Needed: the far end of a miniature screw slide, 5,000 a year. It holds the bearing at the screw's tip and is the carriage's end stop. Sizes are from the screw's axis and the plate's inner face.
- Bearing: 6 x 12 x 4 mm, bonded in, not standing out of the inner face. The screw's end reaches 4.1 mm past that face.
- Base: its floor, 29.5 mm wide, runs 1 mm past the inner face. The floor's top, 15.7 mm below the axis, sets this plate's height. The bench lies at 21.8 mm and must not be touched.
- Two M2.5 threads in the floor's end, at ±9.5 mm across and 18.2 mm down, 6.5 mm deep.
- The carriage's table lies 8.5 mm above the axis. Payloads may overhang this end, so the plate stays below the table.
- Load: the carriage pushes outward with 39 N, at worst on the top edge.
- No screw head may stand out of the outer face.

Bearing height is what matters here, so the seat and the rebate that rests on the base are milled in one set-up. The plate is 6061 bar, anodised black.

At 5.5 mm thick it takes a 12.02 mm seat, 4 mm deep, with a 1.5 mm lip behind it. The lip's 10 mm hole backs the outer ring and leaves the turning ring and the screw's end free. The bearing lies flush, so the carriage can land on the plate around it.

The 1 mm rebate sits directly on the floor at 15.7 mm, with no play in height. The lower edge ends at 21.5 mm, 0.3 mm off the bench, and the top at 8.0 mm above the axis, half a millimetre under the table.

A 39 N push at the top edge acts 29.5 mm from the heel, and the screws have 3.3 mm: 349 N, or 174 N each. M2.5 countersunk screws take that and sink into the outer face. At 10 mm length they reach 5.6 mm into the base.

CAD program (FreeCAD, mm):

```python
"""End plate. Takes an MR126 bearing, flush with the inner face. Its rebate sits on the base's ledge.

The screw's axis is z, and +y points down, toward the base.
"""

import FreeCAD as App
import Part
from FreeCAD import Vector

M25_CLEAR = 2.9
COUNTERSINK_D = 5.8
EDGE, CORNER_R = 0.2, 0.4  # edge break and corners of the anodised pieces
LEAD_IN = 0.3  # chamfer of seats and spigots
WIDTH = 29.5
PLATE_EDGE_Y = 21.5  # screw axis to the plate's lower edge
SOLE = 0.3  # the base's underside stands proud of the plate, so that it alone seats on the bench
AXIS_HEIGHT = PLATE_EDGE_Y + SOLE  # screw axis to the base's underside
BASE_HEIGHT = 14 + SOLE
FLOOR = 6 + SOLE
STEP = 1
FLOOR_Y = AXIS_HEIGHT - FLOOR
LEDGE_Y = FLOOR_Y + 0.2  # at each end of the floor, cut in one set-up with the rail's seat
PLATE_SCREW_SPACING = 19
PLATE_SCREW_Y = PLATE_EDGE_Y - 3.3
END_PLATE_T = 5.5
END_PLATE_TOP_Y = -8
PLATE_HOLE_D = 10
TIP_BEARING = (6, 12, 4)  # MR126ZZ
SEAT_PLAY = 0.02  # room for the bond round the tip's outer ring; the front and rear bearings are the motor's
TIP_SEAT_D = TIP_BEARING[1] + SEAT_PLAY
PLATE_HOLES = [(x * PLATE_SCREW_SPACING / 2, PLATE_SCREW_Y) for x in (-1, 1)]


def turned(outline):
    """A solid of revolution about z, from (radius, z) corners."""
    points = [Vector(r, 0, z) for r, z in outline]
    section = Part.Face(Part.makePolygon(points + points[:1]))
    return section.revolve(Vector(0, 0, 0), Vector(0, 0, 1), 360)


def plate_blank(top_y, thickness, rebate_y):
    """Inner face on z = 0, with the rebate for the base's floor."""
    plate = Part.makeBox(WIDTH, PLATE_EDGE_Y - top_y, thickness, Vector(-WIDTH / 2, top_y, 0))
    corners = [e for e in plate.Edges if abs(e.CenterOfMass.z - thickness / 2) < 0.01]
    plate = plate.makeFillet(CORNER_R, corners)
    rims = [e for e in plate.Edges if abs(e.CenterOfMass.z - thickness / 2) > thickness / 2 - 0.01]
    plate = plate.makeChamfer(EDGE, rims)
    return plate.cut(Part.makeBox(WIDTH, BASE_HEIGHT, STEP, Vector(-WIDTH / 2, rebate_y, 0)))


seat_r, depth, hole_r = TIP_SEAT_D / 2, TIP_BEARING[2], PLATE_HOLE_D / 2
plate = plate_blank(END_PLATE_TOP_Y, END_PLATE_T, LEDGE_Y)
sink = (COUNTERSINK_D - M25_CLEAR) / 2  # depth of the 90 degree countersink
for x, y in PLATE_HOLES:
    plate = plate.cut(Part.makeCylinder(M25_CLEAR / 2, END_PLATE_T, Vector(x, y, 0)))
    plate = plate.cut(Part.makeCone(M25_CLEAR / 2, COUNTERSINK_D / 2, sink, Vector(x, y, END_PLATE_T - sink)))
plate = plate.cut(turned([(0, 0), (seat_r + LEAD_IN, 0), (seat_r, LEAD_IN), (seat_r, depth), (hole_r, depth),
                          (hole_r, END_PLATE_T - EDGE), (hole_r + EDGE, END_PLATE_T), (0, END_PLATE_T)]))

result = plate
Part.show(result)
```
